Three flat steel plates form a triangular tower 591 mm tall, and along each edge a piece must join two of them. From the tower's axis, the plates' outer faces are 26.3 mm away. Each plate is 77 mm wide and 2.66 mm thick, and has 3.1 mm holes 33.3 mm to each side of its middle, at 121, 237, 353, 469 and 585 mm above its foot. Once closed, the tower cannot be reached from inside. Shelves hook on at five heights and come within 51 mm of the axis at the corners; a controller housing is lowered past the faces, 30.6 mm from the axis. A sideways push on a shelf twists the tower with about 11 Nm. Students handle the edges, indoors. 900 are needed a year.

I join the plates from outside with a full-length angle in 1.9 mm stainless sheet. It also covers the plates' cut edges, which hands would otherwise find. Hands will find the angle's own cut edges instead, so these must be broken with a brush.

The faces meet at 60 degrees, so one long bend does it. Its inner radius matters: with 4 mm the corner ends 50.5 mm from the axis, inside the shelves' 51 mm. A radius equal to the thickness would put it at 52.6 mm, and shelves would foul.

Each leg laps its plate by 10.5 mm, and the plate ends just where the bend begins. Ten holes of 3.1 mm take blind rivets, which need no access from inside. The outer faces are 28.2 mm from the axis, which leaves 2.4 mm for rivet heads under the passing controller.

The closed triangle encloses about 3,600 mm². A twist of 11 Nm makes a shear flow of 11,000 / 7,200 = 1.5 N/mm, or some 180 N on each rivet at 116 mm pitch.

The part in OpenSCAD (millimetres):

```openscad
/*
Tower corner. Wraps the edges of two tower plates; built at bearing 60, counted from -y toward +x.

z runs up the tower's axis, and the plates' foot lies at z = 187.
*/

$fn = 96;

SHEET = 1.9;
DECK_TOP = 187;
TOWER_TOP = 778;
TOWER_IN = 26.3;
TOWER_BEND = 4;  // inside the bend
TOWER_RECESS = 28;
RIVET_X = 33.3;
RIVET_Z = [308, 424, 540, 656, 772];
eps = 0.01;

outside = TOWER_IN + SHEET;

function polar(r, bearing) = [r * sin(bearing), -r * cos(bearing)];

function turned(point, angle) = [
    point.x * cos(angle) - point.y * sin(angle),
    point.x * sin(angle) + point.y * cos(angle)
];

function arc(centre, r, from, to, steps = $fn / 3) =
    [for (i = [0:steps]) let (a = from + (to - from) * i / steps) centre + r * [cos(a), sin(a)]];

// The section of the bent sheet
module section() {
    bend = polar(2 * (TOWER_IN - TOWER_BEND), 60);
    polygon(concat(
        [[TOWER_RECESS, -outside]],
        arc(bend, TOWER_BEND + SHEET, -90, 30),
        [turned([-TOWER_RECESS, -outside], 120), turned([-TOWER_RECESS, -TOWER_IN], 120)],
        arc(bend, TOWER_BEND, 30, -90),
        [[TOWER_RECESS, -TOWER_IN]]
    ));
}

module corner() {
    difference() {
        translate([0, 0, DECK_TOP])
            linear_extrude(TOWER_TOP - DECK_TOP)
                section();
        for (side = [[0, RIVET_X], [120, -RIVET_X]], z = RIVET_Z)
            rotate([0, 0, side[0]])
                translate([side[1], -TOWER_IN + eps, z])
                    rotate([90, 0, 0])
                        cylinder(r = 1.55, h = SHEET + 2 * eps);
    }
}

corner();
```
